Front cover for a stereo camera bar, 50 a year. It closes the housing and holds two window rings in line with the lenses. Datum: the middle of its back face.

The housing's rim is 200 x 58 mm outside with 10 mm corners; its opening is 182 x 39 mm. A silicone gasket lies between. M2.5 threads wait at (±87.5, ±23.5), (±60, ±23.5), (±20, ±23.5) and (±95.5, 0).

The lenses are at (±60, 0). Each window ring comes from behind: a spigot 36.95 mm across and 2.5 mm high, on a flange 3 mm thick and 38 mm high. Four M2 x 6 screws per ring go through the flange at ±19.5 and ±10.5 from the lens axis. The ring is bonded in as well.

The bar meets dripping water and knocks of 3 g. Keep the front low round the windows, so that the lenses' view stays free.

The plate must press a gasket evenly over 200 mm and place two windows, so I mill it from 6061, 5 mm thick. The outline follows the housing's rim.

Two 37 mm bores take the rings' spigots with 0.05 mm of play. Their front edges carry a 0.8 mm chamfer. The M2 screws bite 3 mm into the plate from behind, so their heads stay inside the bar. Their threads run right through and are closed with sealant when the rings are bonded in.

Ten of the fourteen rim screws are counterbored 2.5 mm, which leaves 2.5 mm under their heads. The four above and below the windows are not. There only 3.5 mm of metal lies between screw hole and bore, and a counterbore would take it down to 1.7 mm at the bore's front chamfer. Those heads stand proud, 23.5 mm from the lens axis and outside the bore.

A shallow recess, 60 x 24 mm and 3 mm deep, lies between the windows.

CAD program (FreeCAD, mm):

```python
"""Stereo face. About the middle of its back, Z outward."""

import FreeCAD as App
import Part
from FreeCAD import Vector

CLEARANCE = {2: 2.4, 2.5: 2.9, 3: 3.4, 4: 4.5, 5: 5.5, 6: 6.6, 8: 9}  # ISO 273
COUNTERBORE = {2: 4.2, 2.5: 5, 3: 6, 4: 8, 5: 10}
BOTH = (1, -1)


def four(u, v):
    return [(a * u, b * v) for a in BOTH for b in BOTH]


STEREO = (200, 58, 10)
STEREO_FACE_T = 5
RIM_SINK = 2.5
LENS_Y, RIM_SCREW_Z = 60, 23.5
SUNK_SCREWS, LENS_SCREWS = four(87.5, RIM_SCREW_Z) + four(20, RIM_SCREW_Z) + [(s * 95.5, 0) for s in BOTH], four(LENS_Y, RIM_SCREW_Z)  # the heads over and under the lenses stand proud
PORT_D = 37
PORT_LEAD = 0.8
PORT_SCREWS = four(19.5, 10.5)
STEREO_RECESS = (60, 24, 3)


def track(length, width, radius, height, z=0):
    """A plate with rounded corners, centred on Z, its underside at z."""
    box = Part.makeBox(length, width, height, Vector(-length / 2, -width / 2, z))
    corners = [e for e in box.Edges if e.BoundBox.ZLength > height / 2]
    return box.makeFillet(radius, corners)


def drill(shape, places, d, depth):
    """Takes a round hole down from the front out of the shape at each place."""
    z = STEREO_FACE_T - depth
    return shape.cut([Part.makeCylinder(d / 2, depth, Vector(x, y, z)) for x, y in places])


piece = track(*STEREO, STEREO_FACE_T)

length, width, depth = STEREO_RECESS
piece = piece.cut(track(length, width, 3, depth, STEREO_FACE_T - depth))

# the lens ports, with a chamfer at the mouth
ports = [(s * LENS_Y, 0) for s in BOTH]
piece = drill(piece, ports, PORT_D, STEREO_FACE_T)
piece = piece.cut([
    Part.makeCone(PORT_D / 2, PORT_D / 2 + PORT_LEAD, PORT_LEAD, Vector(x, y, STEREO_FACE_T - PORT_LEAD))
    for x, y in ports
])
piece = drill(piece, [(x + u, y + v) for x, y in ports for u, v in PORT_SCREWS], 2, STEREO_FACE_T)

piece = drill(piece, SUNK_SCREWS + LENS_SCREWS, CLEARANCE[2.5], STEREO_FACE_T)
piece = drill(piece, SUNK_SCREWS, COUNTERBORE[2.5], RIM_SINK)

result = piece
Part.show(result)
```
